- Pumps pool water up through a cleaning robot: at least 15 m³/h against about 0.03 bar, with clean filters.
- Datum: upper end of the vertical motor shaft; mm.
- Shaft: 8 across, with a flat 3 from its axis over the top 15, and an M4 thread in its end.
- Duct: bore about 80.8 round the blades.
- Free height: from 29 below the datum to 21 above it.
- Motor: 2,800 rpm and 0.25 N m rated, 0.4 peak. It turns clockwise, seen from above, and must not be overloaded.
- Chlorinated water of 5 to 40 °C, with fine sand that has passed the filter.
- It must come off for service.
- 20,000 a year.

With a rated torque of only 0.25 N m, pitch is what matters. At 39 mm and 2,800 rpm the blades advance 1.82 m/s; over 44.8 cm² that is 29 m³/h without slip. So nearly half can be lost before the flow drops to 15.

There are three blades, 77 mm across, which leaves just under 2 mm to the duct for grit. Each sweeps 76°, so none overlaps the next and a two-part mould opens along the shaft without slides. I take glass-filled PP for stiffness in water.

The blades are slightly arched. At the tip they are 1.8 mm thick in the middle and 0.6 at both edges, for low drag; toward the hub, where the bending is greatest, they grow to twice that, measured along the shaft. They stand at about 40° there, so square to the blade it is about 2.7 mm in the middle.

A socket with a flat takes the torque. An M4 screw through the top of the hub holds it on the shaft and lets it come off.

CAD program (CadQuery, mm):

```python
"""Propeller. z = 0 is the hub's lower end, and Z points up; the shaft's upper end, the brief's datum, lies at z = 14."""

from math import radians, tan
import cadquery as cq

FIT_DRAFT = 0.6
SHAFT_D = 8
SHAFT_FLAT = 3
PROPELLER_HUB = 17
PROPELLER_R = 38.5
PROPELLER_PITCH = 39
BLADES = 3
BLADE_SWEEP = 76
BLADE_THICKNESS = (0.6, 1.5, 1.8, 1.8, 1.5, 1.1, 0.6)  # at the tip, in even steps from the leading edge to the trailing one
BLADE_CAMBER, BLADE_ROOT = 0.8, 2  # the rise of its arch, and how many times thicker it is at the root, measured along the shaft


def flatted(play, height, draft):
    """The socket for a motor shaft with its flat, from z = 0 up; it narrows by the draft."""
    radius = SHAFT_D / 2 + play
    cone = cq.Workplane(obj=cq.Solid.makeCone(radius, radius - height * tan(radians(draft)), height))
    flat = cq.Workplane("XY").center(SHAFT_FLAT + play - 10, 0).rect(20, 20).extrude(height, taper=draft)
    return cone.intersect(flat)


def blade():
    """One cambered blade, lofted through upright sections from its leading edge to its trailing one."""
    sections = []
    for k, thickness in enumerate(BLADE_THICKNESS):
        angle = BLADE_SWEEP * (k / (len(BLADE_THICKNESS) - 1) - 0.5)
        z = 8 + PROPELLER_PITCH * angle / 360 + BLADE_CAMBER * ((2 * angle / BLADE_SWEEP) ** 2 - 0.5)
        tip, root = thickness / 2, thickness / 2 * BLADE_ROOT
        corners = [(6, 0, z - root), (PROPELLER_R, 0, z - tip), (PROPELLER_R, 0, z + tip), (6, 0, z + root)]
        wire = cq.Wire.makePolygon([cq.Vector(*c) for c in corners], close=True)
        sections.append(wire.moved(cq.Location((0, 0, 0), (0, 0, 1), angle)))
    return cq.Workplane(obj=cq.Solid.makeLoft(sections))


propeller = (
    cq.Workplane("XZ")
    .polyline([(0, 0), (7.3, 0), (7.45, 8), (7.3, PROPELLER_HUB), (0, PROPELLER_HUB)])
    .close()
    .revolve(360, (0, 0, 0), (0, 1, 0))
    .faces(">Z")
    .edges()
    .fillet(2)
)

one_blade = blade()
for k in range(BLADES):
    propeller = propeller.union(one_blade.rotate((0, 0, 0), (0, 0, 1), k * 360 / BLADES))

# The socket for the motor shaft, and its lead-in
propeller = propeller.cut(flatted(0.16, 14, FIT_DRAFT)).cut(flatted(0.7, 1, 30))
propeller = propeller.cut(cq.Workplane("XY", origin=(0, 0, 14)).circle(4.5 / 2).extrude(PROPELLER_HUB - 14))

result = propeller
```
